- Closes a round foundry opening in the side of a robot's hollow iron arm, against dust and splashes. It carries no load.
- Datum: centre of the opening, on the arm's outer face.
- The opening is about Ø102 and lies in a machined recess, Ø138 and 7 mm deep.
- The recess floor has three M4 threads on Ø120, equally spaced. Their screws have heads 4 mm high.
- Another casting sweeps past this side of the arm, so neither cover nor screws may stand above the face.
- 1,500 a year.

With no load to carry, a flat disc is enough. It is laser-cut from 2 mm mild steel and painted, which needs no tool and no bending.

At Ø136 it drops into the Ø138 recess with 1 mm all round and overlaps the opening by about 17 mm. Three 4.5 mm holes match the threads. Sheet and screw head together are 6 mm high, so they stay 1 mm below the arm's face and clear of the passing casting.

The part in OpenSCAD (millimetres):

```openscad
// Arm cover. z = 0 is its underside, on the recess floor 7 mm below the datum on the arm's face; +z points out of the arm.

$fn = 192;

eps = 0.01;

COVER_THICK = 2;
ARM_COVER_D = 136;

// M4 clearance holes
CLEARANCE = 4.5;
ARM_COVER_BOLT_CIRCLE = 120;
ARM_COVER_BOLT_COUNT = 3;

function evenly(count) = [for (k = [0 : count - 1]) (k + 0.5) * 360 / count];

module bolt_holes(d, bolt_circle, angles, z0, z1) {
    for (a = angles)
        rotate([0, 0, a])
            translate([bolt_circle / 2, 0, z0 - eps])
                cylinder(d = d, h = z1 - z0 + 2 * eps);
}

difference() {
    cylinder(d = ARM_COVER_D, h = COVER_THICK);
    bolt_holes(CLEARANCE, ARM_COVER_BOLT_CIRCLE, evenly(ARM_COVER_BOLT_COUNT), 0, COVER_THICK);
}
```
